In a small strain wave gear, the wave generator slides onto the motor's shaft. It has to stop at the right depth, flush with the gear ring within 0.1 mm, and pass its thrust to the shaft.

- Datum: the shoulder on the shaft, 10 mm across.
- Shaft beyond it: 8 h6.
- Generator: flat face, 8 mm bore, nominally 6.5 mm from the shoulder. The distance varies a little from motor to motor.
- A screw in the shaft's end pulls the generator toward the shoulder.
- The motor's housing stands still round the shaft's shoulder and must not be touched; it ends 0.5 mm on the motor's side of the datum or further back.
- Greased, turning at up to 7,000 rpm.
- One per robot, 150 robots a year.

Motors differ, so a fixed length would miss the 0.1 mm. The answer is a plain sleeve, nominally 6.5 mm long, whose two end faces are ground to suit the motor that it goes with. Grinding also keeps the faces parallel, so the clamped generator is not pushed out of square.

The bore is 8.1 mm: it slips over the shaft and leaves the centring to the generator's own bore. The outside is 11 mm, just past the shoulder, which keeps the mass that spins at 7,000 rpm small.

On the shoulder the sleeve bears on a ring less than 1 mm wide. Plastic or soft aluminium could creep there and let the screw go slack, so I turn it from 303 stainless bar and part it off.

CAD program (build123d, mm):

```python
"""Generator spacer."""

from build123d import *

PLATFORM_T = 14
TOOL_SERVO_Z = PLATFORM_T / 2
SHAFT_SHOULDER = (10, 3)
SPLINE_T = 6
SPLINE_Z = -8.5
SLEEVE_D = 11
SLEEVE_BORE = 8.1
UP = (Align.CENTER, Align.CENTER, Align.MIN)
WAVE_SPACER_L = TOOL_SERVO_Z - SHAFT_SHOULDER[1] - SPLINE_Z - SPLINE_T

with BuildPart() as spacer:  # ground to suit its motor, so that the generator lies flush with the circular spline within 0.1
    Cylinder(SLEEVE_D / 2, WAVE_SPACER_L, align=UP)
    Hole(SLEEVE_BORE / 2)

result = spacer.part
```
